- Two of these, face to face, form the core of a mower's caster roller.
- Measured from the roller's axis and middle plane.
- Tyre: rubber, 54 mm wide, 45.7 mm inside radius, with an inner rib 3 mm wide on the middle plane that reaches in to 43 mm. It must not creep sideways.
- Bearing on each side: 8 × 22 × 7 mm, its inner face 18.8 mm from the plane.
- Axle: 8 mm, fixed. A 12 mm sleeve on it starts 26 mm from the plane; the fork's legs are 39 mm from it.
- Load 90 N on the roller, about 100 rpm.
- Mud, sand, hose water.
- 8,000 halves a year.

A roller in one piece would need its tyre stretched over the rim, and nothing would stop the tyre walking off. Splitting it at the middle lets two equal halves trap the tyre's rib, and one simple mould makes both.

Each rim ends 1.5 mm short of the middle plane, which leaves the 3 mm for the rib. A tube round the axle runs right to the plane, so the halves meet there and don't crush the rubber. The rim's radius is 46.3 mm at the middle and 45.9 at the face, so the tyre sits slightly stretched.

Glass-filled nylon is stiff enough for walls of about 2.6 mm at the rim. Moulding alone won't hold a bearing fit, so the seat is bored afterwards to 21.92 mm, a press of 0.08 mm, and 7.2 mm deep against a shoulder. The outer face is dished and ends 26 mm from the plane, 1 mm inside the tyre's edge.

CAD program (FreeCAD, mm):

```python
"""Roller half. Two of them trap the tyre's inner rib."""

import math
import FreeCAD as App
import Part
from FreeCAD import Vector

ROLLER_HALF = 27
RIM_R = 46
BEARING_Z = 18.8
TYRE_RIB = 1.5
ROLLER_SEAT_D = 21.92


def bends_of(plan):
    """Each corner (r, z, radius) of a plan: its place, its radius, the ways in and out, and the angle between them."""
    points = [Vector(corner[0], 0, corner[1]) for corner in plan]
    for before, here, after, corner in zip(points[-1:] + points, points, points[1:] + points[:1], plan):
        u, v = (here - before).normalize(), (after - here).normalize()
        r = corner[2] if corner[2:] else 0
        yield here, r, u, v, u.getAngle(v)


def outline(plan):
    """The face inside a plan."""
    turns = []
    for here, r, u, v, angle in bends_of(plan):
        reach = r * math.tan(angle / 2)
        middle = here + (v - u).normalize() * (r / math.cos(angle / 2) - r) if r else None
        turns.append((here - u * reach, middle, here + v * reach))
    edges = []
    for (start, middle, end), following in zip(turns, turns[1:] + turns[:1]):
        if middle is not None:
            edges.append(Part.Arc(start, middle, end).toShape())
        edges.append(Part.LineSegment(end, following[0]).toShape())
    return Part.Face(Part.Wire(edges))


def turned(profile):
    """Revolves an (r, z) profile about z."""
    return outline(profile).revolve(Vector(0, 0, 0), Vector(0, 0, 1), 360)


bored = True

face, seat = ROLLER_HALF - 1, ROLLER_SEAT_D / 2 - (0 if bored else 0.4)
half = turned([(RIM_R + 0.3, TYRE_RIB), (RIM_R - 0.1, face, 1), (20, face - 2, 6), (14, face), (seat + (0 if bored else 0.1), face), (seat, BEARING_Z), (8.5, BEARING_Z), (8.5, BEARING_Z - 2.5), (8.8, 0), (11.2, 0), (11.5, BEARING_Z - 2.5),
               (13.7, BEARING_Z - 2), (13.9, face - 4.6), (20, face - 4.6), (RIM_R - 2.7, face - 2.7), (RIM_R - 2.3, TYRE_RIB)])  # the seat of a 608 bearing

result = half
Part.show(result)
```
